We need the outer top edge of a guideway housing on a measuring machine. It closes the top between the side panel and a long window, and carries one edge of the bellows that cover the window. 150 a year, painted to match the panel.

Datum: the housing's outer top edge. The part spans 1,662 mm between two steel bulkheads. Each bulkhead has M4 screws 14 and 90 mm in from the outer face, 9 down. The side panel is 2 mm thick, flush with the outer face, and starts 3.5 below the top. Five M4 screws hold it, 27 below the top, at the middle and at ±390 and ±780.

The window starts 98 mm in. The bellows' edge lies 1 mm beyond that, and the folds hang to 13 below the top. People lean here: with 100 N at mid-length it may give 3 mm. Nothing moves close underneath.

The section is the same over the whole 1,662 mm, so one extrusion in 6063-T6 can bring every ledge and screw port with it. Only sawing, drilling and tapping remain, then powder coat.

The top skin is 3 mm. At the outer side a lip hangs down, set back 2 mm so that the panel lies flush, and 6 mm thick to hold the M4 threads. At the window a wall drops to a ledge that reaches 10 mm inward, its top 17 below the surface. The bellows hang to 13, so they stay above the ledge.

Solid ports 14 and 90 mm in take the end screws lengthwise.

Lip and ports also stiffen the strip. Its second moment is about 67,600 mm⁴, so 100 N at mid-span bends it 100 x 1,662³ / (48 x 69,000 x 67,600) = 2 mm, without the panel's help.

The model, in CadQuery:

```python
"""Outer rim. The housing's outer top edge lies at x = -995, z = 882; x grows toward the window, and y = 0 is at mid-length."""

import cadquery as cq

HOUSING_X = (-995, -585)
HOUSING_Z = (540, 882)
WINDOW_X, WINDOW_END = (-897, -612), 831
RIM_T = 3
LIP_T = 6
LEDGE_Z = 862
LEDGE_W = 10
PANEL_T = 2
OUTER_RIM_PORTS = ((-981, 873), (-905, 873))
PANEL_SCREW_Y = (-780, -390, 0, 390, 780)
PANEL_SCREW_Z = (561, 855)


def outline(corners):
    """A solid along the full length through corners (x, z) or (x, z, radius)."""
    body = (
        cq.Workplane("XZ")
        .polyline([c[:2] for c in corners])
        .close()
        .extrude(WINDOW_END, both=True)
    )
    for radius in sorted({c[2] for c in corners if len(c) == 3}):
        places = {c[:2] for c in corners if c[2:] == (radius,)}
        body = (
            body.edges("|Y")
            .filter(lambda e: (round(e.Center().x, 3), round(e.Center().z, 3)) in places)
            .fillet(radius)
        )
    return body


def rim_ports(ports):
    """Holes from both ends; threads are drawn at their major diameter."""
    holes = (
        cq.Workplane("XZ", origin=(0, -WINDOW_END, 0))
        .pushPoints(ports)
        .circle(4 / 2)
        .extrude(-12)
    )
    return holes.mirror("XZ", union=True)


left, top, right, lip = HOUSING_X[0], HOUSING_Z[1], WINDOW_X[0], HOUSING_X[0] + PANEL_T
under, port = top - RIM_T, OUTER_RIM_PORTS[0][1] - 5

rim = outline([
    (left, top, 1), (left, under), (lip, under), (lip, 845), (lip + LIP_T, 845), (lip + LIP_T, port),
    (left + 19, port, 2), (left + 19, under, 2), (right - 13, under, 2), (right - 13, port, 2),
    (right - RIM_T, port), (right - RIM_T, LEDGE_Z, 1), (right + LEDGE_W, LEDGE_Z, 1),
    (right + LEDGE_W, LEDGE_Z + RIM_T * 2, 1) if False else (right + LEDGE_W, LEDGE_Z + RIM_T, 1),
    (right, LEDGE_Z + RIM_T), (right, top, 1),
])
rim = rim.cut(rim_ports(OUTER_RIM_PORTS))

panel_screws = (
    cq.Workplane("YZ", origin=(lip, 0, 0))
    .pushPoints([(y, PANEL_SCREW_Z[1]) for y in PANEL_SCREW_Y])
    .circle(4 / 2)
    .extrude(LIP_T)
)

result = rim.cut(panel_screws)
```
